One frame guides a drone's battery and carries the parts around it. Datum, mm: x from centre plane, y rearward, z from ground.

- Hull: floor z = 8.7; screw bosses end at z = 13.6, at (±18.5, 4), (±11.4, −42.5).
- Pack: 28.6 wide, top z = 26.4, enters from the rear, stops at y = −27.5; 45 N in a drop.
- Pack connector: hangs from (±8.4, −31.2), lugs' top z = 21.4.
- Main board: underside z = 30, screws at (±13.2, −13.8), (±13.2, 10.4).
- Servo, to hold down: x −3 to 12, y −59.8 to −51.6, top z = 25.6.
- Tilt pinion on the servo, to clear: 13.2 across, x = 14.3 to 16.5, axis at y = −55.7, z = 21.5.
- Front springs: 21 × 3 strips on edge, backs at x = ±16.4, centred y = −39.2, from z = 29.7; each pushes inward, 15 N.
- Rear springs, to keep down: x = ±17.1, y = 14.5 to 35.5, top z = 11.7.
- Lead sleeves, 2.8 mm: upright from (±17.6, 14.8, 22.8); along y from (±10.8, −32, 35).
- Leads from the main board to pack connector, servo and the video module under the hull: drop between x = ±7, y = −44.5 to −41.5.

200,000 yearly.

So many neighbours at fixed heights call for one moulding, and ABS is stiff enough. It is an inverted U with 1.1 mm walls. Its roof is 0.3 mm above the pack and runs forward as a deck.

Two ribs at the front end stop the pack. They join both wall and deck, which share the 45 N. The front springs sit in corner seats on the deck. A cross rib struts the two forward seats against each other, and two more ribs tie the rear ones to the lead forks. Fingers pass 0.25 mm over the rear springs. A tongue of the deck ends in two ribs 0.1 mm above the servo.

Forked slots take the lead sleeves, which are glued in. The board stands on four bosses, 2.2 mm above the roof, and the connector hangs from two more below the deck.

The space under every side lug is left open downward, so the mould opens straight. Windows and arches save weight; the window in the deck also lets the main board's leads through.

The part in FreeCAD (millimetres):

```python
"""Battery tunnel."""

import math
import FreeCAD as App
import Part
from FreeCAD import Vector

WALL = 1.2
THIN = 1.0                      # lids and ribs
BOSS_DRAFT = 1
RIB_DRAFT = 0.6
SHUT_OFF = 3.2                  # lean of an edge along which the halves of a mould shut on each other
PILOT_D = 1.35
CLEAR_D = 1.9
WELL_D = 3.6
SMALL_PILOT = 1.1
BOSS_D = 3.6
COLUMN_D = 5.7
REGISTER = 0.8
REAR_PIVOT, REAR_HEADING = (24.7, 25.8), 29.5
FRONT_PIVOT, FRONT_HEADING = (24, -38.4), -18
FLOOR_Z, CHEEK_Z = 7.5, 28.5    # undersides of the hull and of the cheeks
ARM_GAP = 0.3                   # between an arm and each shell
REAR_Z, FRONT_Z = FLOOR_Z + WALL + ARM_GAP, CHEEK_Z + WALL + ARM_GAP
RING_R = 6
DETENT_AT = 156
LEAF_T, LEAF_H, LEAF_HALF, LEAF_R, LEAF_ANGLE, LEAF_FLANK, LEAF_SEAT = 0.4, 3.0, 10.5, 1.6, 40, 0.45, 0.8
LEAF_LIFT = 0.09
LEAF_PLAY, LEAF_RAMP = 0.1, (0.45, 1)                        # room at each end; width and height of the seats' lead-in
SLEEVE_D, SLEEVE_L, REAR_SLEEVE, FRONT_SLEEVE = 2.8, 4.4, (17.6, 14.8, 22.8), (10.8, -32, 35)      # strain relief of the motor leads; where they enter it
LEAF_BUMP = (2 * LEAF_R + LEAF_T) * (1 - math.cos(math.radians(LEAF_ANGLE))) + LEAF_FLANK * math.sin(math.radians(LEAF_ANGLE))
TILT_Y = -71.3
MODULE = 0.6
PINION_TEETH = 20
SECTOR_TEETH = 32
GEAR_X = 14.3
GEAR_W = 2.2
SERVO_Y = TILT_Y + MODULE * (PINION_TEETH + SECTOR_TEETH) / 2
SERVO_X = (-3, 12)
SERVO_TOP = 25.6
PACK_HALF, PACK_Y, PACK_Z, PACK_H = 14.3, (-27.5, 44.5), FLOOR_Z + WALL, 17.7
PACK_PLAY = 0.3
CONTACT_Z = 22.7
CONNECTOR_HALF = 2.3
TUNNEL_HALF, ROOF_Z, ROOF_T, TUNNEL_END, DECK_END = PACK_HALF + PACK_PLAY, PACK_Z + PACK_H + PACK_PLAY, 1.1, 34.5, -51
ROOF_WINDOWS, WALL_ARCHES, ARCH_Z = [(-23, 1), (5, 29)], [(-24, -2), (19, 28)], 21
TUNNEL_SCREWS, TUNNEL_JOINT = [(18.5, 4), (11.4, -42.5)], 13.6
CONNECTOR_SCREW, CONNECTOR_Z = (8.4, -31.2), CONTACT_Z - CONNECTOR_HALF
BOARD_Z = 30
BOARD_SCREWS = [(13.2, -13.8), (13.2, 10.4)]
HINGES = {"rear": (REAR_PIVOT, REAR_Z, REAR_HEADING), "front": (FRONT_PIVOT, FRONT_Z, FRONT_HEADING)}


def polar(r, angle, centre=(0, 0)):
    return (centre[0] + r * math.cos(math.radians(angle)), centre[1] + r * math.sin(math.radians(angle)))


def rect(x0, x1, y0, y1, r=0):
    return [(x0, y0, r), (x1, y0, r), (x1, y1, r), (x0, y1, r)]


def outline(corners, z, inset=0.0):
    """A closed wire at height z through corners (x, y, radius), moved inward by inset."""
    if sum(a[0] * b[1] - a[1] * b[0] for a, b in zip(corners, [*corners[1:], corners[0]])) < 0:
        corners = corners[::-1]
    given, count = [Vector(c[0], c[1], z) for c in corners], len(corners)
    ends, edges = [], []
    for i, p in enumerate(given):
        u, v = (p - given[i - 1]).normalize(), (given[(i + 1) % count] - p).normalize()
        half = math.atan2(u.cross(v).z, u.dot(v)) / 2
        r = corners[i][2] if len(corners[i]) > 2 else 0
        back = r * math.tan(abs(half))
        moved = p + Vector(-u.y - v.y, u.x + v.x, 0).normalize() * (inset / math.cos(half))
        middle = moved + (v - u).normalize() * (r / math.cos(half) - r)
        ends.append((moved - u * back, middle, moved + v * back, r))
    for i, (a, middle, b, r) in enumerate(ends):
        if r:
            edges.append(Part.Arc(a, middle, b).toShape())
        edges.append(Part.LineSegment(b, ends[(i + 1) % count][0]).toShape())
    return Part.Wire(edges)


def prism(corners, z0, z1, draft=0.0):
    """The outline at z0, narrowing toward z1 by the draft; a negative draft widens it."""
    first = outline(corners, z0)
    if not draft:
        return Part.Face(first).extrude(Vector(0, 0, z1 - z0))
    return Part.makeLoft([first, outline(corners, z1, abs(z1 - z0) * math.tan(math.radians(draft)))], True, True)


def block(x0, x1, y0, y1, z0, z1, draft=0.0, r=0):
    return prism(rect(min(x0, x1), max(x0, x1), min(y0, y1), max(y0, y1), r), z0, z1, draft)


def rib(x0, x1, y0, y1, tip, root):
    return block(x0, x1, y0, y1, tip, root, -RIB_DRAFT)


def peg(at, d, z0, z1, draft=0.0):
    """A round of diameter d at z0, narrowing toward z1 by the draft."""
    h, base = abs(z1 - z0), Vector(at[0], at[1], min(z0, z1))
    if not draft:
        return Part.makeCylinder(d / 2, h, base)
    r0, r1 = d / 2, d / 2 - h * math.tan(math.radians(draft))
    return Part.makeCone(r0, r1, h, base) if z1 > z0 else Part.makeCone(r1, r0, h, base)


def pair(*shapes):
    return [copy for shape in shapes for copy in (shape, shape.mirror(Vector(0, 0, 0), Vector(1, 0, 0)))]


def boss(at, tip, root):
    return peg(at, BOSS_D, tip, root, -BOSS_DRAFT)


def column(at, joint, root):
    """The pillar that a screw passes through; the boss of the other piece enters its tip."""
    return peg(at, COLUMN_D, joint - math.copysign(REGISTER, root - joint), root, -RIB_DRAFT)


def column_holes(at, joint, outside):
    way = math.copysign(1, outside - joint)
    return [peg(at, BOSS_D + 0.2, joint, joint - way * (REGISTER + 0.1), -5), peg(at, CLEAR_D, joint - way * 0.1, joint + way * 1.1),
            peg(at, WELL_D, joint + way * THIN, outside, -RIB_DRAFT)]


def leaf_at(place):
    """The back of the right detent spring: x, y of its middle, z of its lower edge."""
    pivot, z, heading = HINGES[place]
    nose = LEAF_R + LEAF_T
    x, y = polar(RING_R + nose + LEAF_LIFT, heading + (DETENT_AT if place == "rear" else -DETENT_AT), pivot)
    return x + nose - LEAF_BUMP - LEAF_T, y, z - ARM_GAP


def leaf_seats(place, root):
    """Two corner seats that bear the ends of the right detent spring. Their ramps bend it as it is pushed down beside the hinge ring of the folding arm."""
    (x, y, z), (ramp, rise), tip = leaf_at(place), LEAF_RAMP, LEAF_HALF + LEAF_PLAY
    corner = [(x - 0.95, LEAF_HALF - LEAF_SEAT), (x - 0.05, LEAF_HALF - LEAF_SEAT), (x - 0.05, tip), (x + 1.2, tip), (x + 1.2, tip + 0.95), (x - 0.95, tip + 0.95)]
    top = z + LEAF_H + rise
    lead_in = prism(rect(x, x + 3, y - tip + 0.1, y + tip - 0.1), top - rise - 0.1, top + 0.1, -math.degrees(math.atan(ramp / rise)))
    return [prism([(u, y + end * v) for u, v in corner], top, root, -RIB_DRAFT).cut(lead_in) for end in (1, -1)]


def tunnel_room():
    return block(-TUNNEL_HALF, TUNNEL_HALF, PACK_Y[0] - 3, TUNNEL_END + 2, ROOF_Z, PACK_Z - 1, -RIB_DRAFT)


def before_mouth():
    """All that lies ahead of the tunnel's leaning rear end."""
    return block(-40, 40, -80, TUNNEL_END, PACK_Z - 2, 40, SHUT_OFF)


def tunnel_ears():
    """On the right wall, the screw lug, the finger over the rear detent spring and the fork for the rear motor's leads: reach, front, rear, underside, thickness."""
    (x, y), (leaf_x, leaf_y, leaf_z), (fork_x, fork_y, fork_z) = TUNNEL_SCREWS[0], leaf_at("rear"), REAR_SLEEVE
    return [(x + 2, y - 2.6, y + 2.6, TUNNEL_JOINT, THIN), (leaf_x + 0.6, leaf_y + 4.5, leaf_y + 7, leaf_z + LEAF_H + 0.25, THIN), (fork_x + 1.4, fork_y - 2.6, fork_y + 2.6, fork_z + 1.4, 2)]


def under_ears():
    """The room under each right ear and under the deck, and the height that it reaches. The wall has a pad where it meets each."""
    rooms = [*tunnel_ears(), (30, -80, PACK_Y[0] + 0.1, ROOF_Z, ROOF_T)]
    return [(block(TUNNEL_HALF + ROOF_T - 0.5, reach + 1, front, rear, z, PACK_Z - 1, -SHUT_OFF), z) for reach, front, rear, z, _ in rooms]


def tunnel_reliefs():
    """Arches that lighten the walls, and the chamfer that clears the tilt pinion."""
    arches = [block(TUNNEL_HALF - 1, TUNNEL_HALF + 2, *ys, ARCH_Z, PACK_Z - 1, -SHUT_OFF) for ys in WALL_ARCHES]
    corners = [(DECK_END + 0.9, ROOF_Z - 0.3), (DECK_END - 0.2, ROOF_Z + 0.8), (DECK_END - 0.3, ROOF_Z - 0.3)]
    profile = Part.makePolygon([Vector(GEAR_X - 1, y, z) for y, z in [*corners, corners[0]]])
    return [*pair(*arches), Part.Face(profile).extrude(Vector(GEAR_W + 2, 0, 0))]


def sleeve_place(side, place):
    x, y, z = REAR_SLEEVE if place == "rear" else FRONT_SLEEVE
    if place == "rear":
        turn = App.Rotation(Vector(0, 0, 1), 0 if side > 0 else 180)
    else:
        turn = App.Rotation(Vector(1, 0, 0), -90) * App.Rotation(Vector(0, 0, 1), -90)
    return App.Placement(Vector(side * x, y, z), turn)


def fork_slot(side, place):
    """The rear one opens outward, the front one upward."""
    r = SLEEVE_D / 2 + 0.03
    slot = prism([(-r, -r, r - 0.02), (3, -r), (3, r), (-r, r, r - 0.02)], 0, SLEEVE_L)
    slot.Placement = sleeve_place(side, place)
    return slot


top, side, (ear, well) = ROOF_Z + ROOF_T, TUNNEL_HALF + ROOF_T, TUNNEL_SCREWS
tunnel = block(-side, side, PACK_Y[0] - 0.5, TUNNEL_END, top, PACK_Z, -RIB_DRAFT)
tunnel = tunnel.multiFuse(pair(*[block(side - 0.5, reach, front, rear, z, z + thick) for reach, front, rear, z, thick in tunnel_ears()])).removeSplitter()
tunnel = tunnel.multiFuse(pair(*[room.common(block(side - 0.5, side + 0.45, PACK_Y[0] - 0.9, TUNNEL_END, z, PACK_Z, RIB_DRAFT)) for room, z in under_ears()])).removeSplitter()
tunnel = tunnel.cut(tunnel_room())
tunnel = tunnel.common(before_mouth())
tunnel = tunnel.multiFuse(pair(rib(11, side + 0.35, PACK_Y[0] - 1.2, PACK_Y[0] - 0.23, PACK_Z, ROOF_Z + 0.3))).removeSplitter()  # the battery's stop

# the deck ahead of it holds the servo down and carries the front detent springs
tunnel = tunnel.fuse(block(-18.6, 18.6, DECK_END, PACK_Y[0] + 0.1, ROOF_Z, top, r=0.4)).removeSplitter()
tunnel = tunnel.fuse(block(SERVO_X[0] + 2, SERVO_X[1] - 2, SERVO_Y - 2, DECK_END + 2, ROOF_Z, top, r=1)).removeSplitter()
tunnel = tunnel.multiFuse([rib(x - THIN / 2, x + THIN / 2, SERVO_Y - 1.5, SERVO_Y + 3, SERVO_TOP + 0.1, ROOF_Z + 0.3) for x in (SERVO_X[0] + 4, SERVO_X[1] - 4)]).removeSplitter()
x, y, z = FRONT_SLEEVE
tunnel = tunnel.multiFuse(pair(rib(x - 2.6, x + 2.6, y + 2, y + 3.6, z + 1.2, top - 0.3))).removeSplitter()
tunnel = tunnel.cut([fork_slot(way, place) for place in ("rear", "front") for way in (1, -1)])
tunnel = tunnel.cut([block(-7.4, 7.4, -46.6, -35, ROOF_Z - 1, top + 1, r=1.5), *[block(-9, 9, *ys, ROOF_Z - 1, top + 1, r=2) for ys in ROOF_WINDOWS], *tunnel_reliefs()])
x, y, z = leaf_at("front")
tunnel = tunnel.multiFuse(pair(*leaf_seats("front", top - 0.3), *[rib(x - 0.9, x + 1.15, y + end * (LEAF_HALF - LEAF_SEAT + 0.05), y + end * (LEAF_HALF + 0.5), z, top - 0.3) for end in (1, -1)])).removeSplitter()

# one rib struts the front seats against each other, and two tie the rear ones to the forks
tunnel = tunnel.multiFuse([rib(0.5 - x, x - 0.5, y - LEAF_HALF - 0.5, y - LEAF_HALF + 0.45, z + LEAF_H / 2, top - 0.3),
                           *pair(rib(FRONT_SLEEVE[0] + 2, x - 0.5, y + LEAF_HALF - 0.65, y + LEAF_HALF + 0.25, z + LEAF_H / 2, top - 0.3))]).removeSplitter()
tunnel = tunnel.multiFuse(pair(column(well, TUNNEL_JOINT, top - 0.3))).removeSplitter()
tunnel = tunnel.cut(pair(peg(ear, CLEAR_D, 12, 16), *column_holes(well, TUNNEL_JOINT, top + 1)))
tunnel = tunnel.multiFuse(pair(*[boss(at, BOARD_Z, top - 0.3) for at in BOARD_SCREWS], boss(CONNECTOR_SCREW, CONNECTOR_Z + THIN, ROOF_Z + 0.3))).removeSplitter()
tunnel = tunnel.cut(pair(*[peg(at, SMALL_PILOT + 0.05, BOARD_Z + 0.1, ROOF_Z - 0.1, RIB_DRAFT) for at in BOARD_SCREWS], peg(CONNECTOR_SCREW, PILOT_D + 0.05, CONNECTOR_Z, top + 0.1, RIB_DRAFT)))

result = tunnel.removeSplitter()
Part.show(result)
```
